Inside a small brushless motor, a ring magnet with an 11 mm bore, 25 mm long and magnetised with four poles, has to be carried on a hardened shaft of 3.175 mm. The magnet is glued on and needs a path for its flux behind it; loose spacers on the shaft bear on both ends of what you design and set its place between the bearings. It turns at up to 4,300 rpm and passes 0.12 N m at peak, both ways. The shaft is pressed in and must stay straight. Quantity: 20,000 a year.

Flux has to cross from pole to pole inside the magnet, so the core is solid steel. Free-cutting 11SMnPb30 turns quickly, and outside and bore are cut in one chucking so that the magnet runs true.

The outside is 10.95 mm, which leaves 0.025 mm all round for glue. The length of 25 mm matches the magnet.

The thin shaft sets the bore. Only a 6 mm land at one end, bored to 3.15 mm, grips it; the rest is 3.2 mm and slides. I estimate 3 kN at most in the press, to be tested, which is 3,000 / 7.9 = 380 MPa in the shaft. Gripping over the full length would take about four times that and could bend or crush it. At that force the land holds roughly 3,000 × 1.6 = 4,800 N mm, far more than 120.

A short cone leads the shaft from the sliding bore into the land, and all ends are chamfered by 0.3 mm.

CAD program (FreeCAD, mm):

```python
"""Rotor core."""

import FreeCAD as App
import Part
from FreeCAD import Vector

EDGE = 0.3  # chamfer of the ends, and length of the cone before the land
CORE_L = 25
CORE_D = 10.95
CORE_BORE, CORE_LAND, SLIDING_BORE = 3.15, 6, 3.2  # only the land, at the z = CORE_L end, grips, so the thin shaft takes 3 kN at most in the press


def half_section(*corners):
    """A face to revolve about z, from (diameter, z) corners."""
    points = [Vector(d / 2, 0, z) for d, z in corners]
    return Part.Face(Part.makePolygon(points + points[:1]))


core = half_section(
    (SLIDING_BORE + 2 * EDGE, 0),
    (CORE_D - 2 * EDGE, 0),
    (CORE_D, EDGE),
    (CORE_D, CORE_L - EDGE),
    (CORE_D - 2 * EDGE, CORE_L),
    (CORE_BORE + 2 * EDGE, CORE_L),
    (CORE_BORE, CORE_L - EDGE),
    (CORE_BORE, CORE_L - CORE_LAND),
    (SLIDING_BORE, CORE_L - CORE_LAND - EDGE),
    (SLIDING_BORE, EDGE),
).revolve(Vector(0, 0, 0), Vector(0, 0, 1), 360)

result = core
Part.show(result)
```
